Job: keep hands off a sprayer's fan blades where the air leaves, and take as little of the air as possible.

- The air leaves all round, between two walls 122 mm apart. The rear wall has a round opening of 710 mm for the fan's duct; the part is carried by this wall, and the front wall must come away from it.
- Blade tips turn at a 350 mm radius, and end 145 mm behind the rear wall's front face.
- A sheet passes 370 mm below the fan's axis; struts come no nearer than 410 mm.
- Openings to ISO 13857. The part must hold its shape when a hand pushes on it.
- Wet with spray; 100 a year.

A slotted hoop round the duct's mouth guards the whole outlet with one part. Its bore is 728 mm, clear of the duct's opening, and its outside, 734 mm, passes 3 mm above the sheet below. At 120 mm long it leaves 2 mm to the front wall.

ISO 13857 asks 120 mm to the danger for slots up to 20 mm wide. The blades are over 145 mm away, so I use the full 20. Five rows of slots, split by 48 ties of 4 mm, leave about three quarters of the surface open.

The slots are laser cut in a flat strip of 3 mm S235, which is then rolled and butt welded. The hoop's rear edge is welded to the rear wall, and the two are painted together, since bare S235 would rust in the spray. The bars between the rows are 3.3 mm wide and span only 44 mm. The front edge is free; how far it gives under a hand is still to be tested.

The part in build123d (millimetres):

```python
"""Outlet guard. A slotted hoop across the outlet's throat: it keeps hands from the blades."""

import math
from build123d import *

OUTLET_Y, BACK_Y, WALL_T = 276, 400, 2  # the outlet is the slot between these two walls
CAGE_D, CAGE_T, CAGE_ROWS, CAGE_SLOT, CAGE_TIES, CAGE_TIE = 728, 3, 5, 20, 48, 4  # the outlet's guard, ISO 13857


def hoop(inside, t, height):
    """A rolled shell; its seam is butt welded."""
    with BuildPart() as part:
        with BuildSketch():
            Circle(inside / 2 + t)
            Circle(inside / 2, mode=Mode.SUBTRACT)
        extrude(amount=height)
    return part.part


STRUT_LENGTH = BACK_Y - OUTLET_Y - WALL_T
CAGE_LENGTH = STRUT_LENGTH - 2
CAGE_BAR = (CAGE_LENGTH - CAGE_ROWS * CAGE_SLOT) / (CAGE_ROWS + 1)
CAGE_SLOT_Z = [CAGE_BAR + k * (CAGE_SLOT + CAGE_BAR) for k in range(CAGE_ROWS)]

tie = math.degrees(CAGE_TIE / ((CAGE_D + CAGE_T) / 2))
with BuildPart() as slots:
    with BuildSketch(Plane.XZ):
        with Locations(*[(CAGE_D / 2 - 1, z) for z in CAGE_SLOT_Z]):
            Rectangle(CAGE_T + 2, CAGE_SLOT, align=Align.MIN)
    revolve(axis=Axis.Z, revolution_arc=360 / CAGE_TIES - tie)
with BuildPart() as part:
    add(hoop(CAGE_D, CAGE_T, CAGE_LENGTH))
    with PolarLocations(0, CAGE_TIES, tie / 2):
        add(slots.part, mode=Mode.SUBTRACT)

result = part.part
```
